One phase, 20 A at 400 V, passes through this link from the first of two adjoining four-pole breakers to the second; 1,000 are needed a year. Measured from the joint between the breakers, their top faces and their rail's front, it lies in an insulator's slot 6.2 to 7.8 mm up and 0.9 to 13 mm forward, between end stops at ±76.4 mm; the neighbouring links' front edges are at 8 mm, to be cleared by 5.5 mm through air, and the insulator's front wall begins at 15.9 mm. It enters mouths 7.4 mm wide, open from 14.1 mm forward, at x −45 and 27 mm, where clamps grip down to 11.5 mm below the top: in the first breaker against the back of a wire's ferrule at 19.2 mm, whose thicker collar starts 1 mm below the top, in the second against a strip at 25 mm.

The two pins need different shapes, since one shares its clamp with a thick wire and the other is alone. The first is joggled forward by 3.4 mm beside the lower end of the ferrule's collar, so that it passes behind the collar and then lies on the tube. The second is cranked forward to the strip at 25 mm. Both reach 11.5 mm down, through the clamp's whole length.

I cut the link from 1.5 mm copper by laser and bend each pin three times. The pins are 5 mm wide, with 1.2 mm to spare on each side of the mouth. They are the narrowest part: 20 / (5 × 1.5) = 2.7 A/mm².

The pins turn down 14.3 mm in front of the rail, which leaves 14.3 − 8 = 6.3 mm of air to the link they pass. The bar is 7 mm wide and 152.6 mm long, far longer than the 72 mm between the pins, so that the end stops hold it with 0.1 mm of play at each end.

The model, in OpenSCAD:

```openscad
// Comb link L2

$fn = 96;

ferrule_ds = [[0.75, 1.75], [1.5, 2.25], [2.5, 2.75], [6, 3.6], [16, 5.8]];
feed_mm2 = 16;
module_w = 18;
four_poles = [for (k = [0:3]) (k - 1.5) * module_w];
comb_l = 8 * module_w;
comb_t = 1.5;
comb_pin = 5;
comb_pin_l = 11.5;
comb_ys = [for (k = [0:3]) 3.9 + 3.1 * k];
comb_bar_zs = [1, 8];
comb_pin_z = 14.3;
comb_r = 1.2;
comb_crank_y = -0.8;
comb_joggle_y = 1;
comb_cap_l = 8;
comb_cap_t = 1.2;
comb_cut_back = 2.5;
comb_end = comb_l / 2 + comb_cap_l - comb_cap_t;
pole_plate_z = 25;

function polar(r, angle, centre = [0, 0]) = centre + r * [cos(angle), sin(angle)];

function headings(line) =
    [for (i = [0:len(line) - 2]) atan2(line[i + 1].y - line[i].y, line[i + 1].x - line[i].x)];

// The rounded corners of a strip's edge, at a distance d to the left of its line.
function bends(line, t, r, d) =
    let (hs = headings(line))
    [for (i = [1:len(line) - 2])
        let (
            angle = hs[i] - hs[i - 1],
            line_r = sign(angle) * (r + (angle > 0 ? t : 0)),
            centre = polar(line_r / cos(angle / 2), hs[i - 1] + 90 + angle / 2, line[i]),
            steps = ceil(abs(angle) * $fn / 360)
        )
        for (k = [0:steps]) polar(line_r - d, hs[i - 1] - 90 + angle * k / steps, centre)];

// The section of a strip whose thickness lies to the left of a line; r is the inside radius.
module bent(line, t, r) {
    hs = headings(line);
    first = line[0];
    last = line[len(line) - 1];
    left = bends(line, t, r, t);
    polygon(concat(
        [first], bends(line, t, r, 0), [last],
        [polar(t, hs[len(hs) - 1] + 90, last)],
        [for (i = [len(left) - 1:-1:0]) left[i]],
        [polar(t, hs[0] + 90, first)]
    ));
}

function comb_pins(pole) = [for (s = [-1, 1]) four_poles[pole] + s * 2 * module_w];

// In the first breaker the pin is joggled past the ferrule's collar, and clamped against its tube.
// In the second it is alone, and cranked up to the strip.
function comb_pin_lines(pole) =
    let (
        top = comb_ys[pole] + comb_t / 2,
        front = comb_pin_z + comb_t,
        tube = pole_plate_z - lookup(feed_mm2, ferrule_ds),
        root = [[top, comb_bar_zs[0]], [top, front]]
    )
    [concat(root, [[comb_joggle_y, front], [comb_joggle_y + front - tube, tube], [-comb_pin_l, tube]]),
     concat(root, [[comb_crank_y, front], [comb_crank_y, pole_plate_z], [-comb_pin_l, pole_plate_z]])];

module bar(w, h, t, r) {
    rotate([90, 0, 0])
        linear_extrude(t)
            offset(r = r)
                square([w - 2 * r, h - 2 * r], center = true);
}

pole = 1;

back = comb_bar_zs[0];
edge = comb_bar_zs[1];
y = comb_ys[pole];

union() {
    translate([0, y + comb_t / 2, (edge + back) / 2])
        bar(2 * (comb_end - comb_cut_back), edge - back, comb_t, r = 1);
    for (i = [0, 1])
        translate([comb_pins(pole)[i] - comb_pin / 2, 0, 0])
            rotate([90, 0, 90])
                linear_extrude(comb_pin)
                    bent(comb_pin_lines(pole)[i], comb_t, comb_r);
}
```
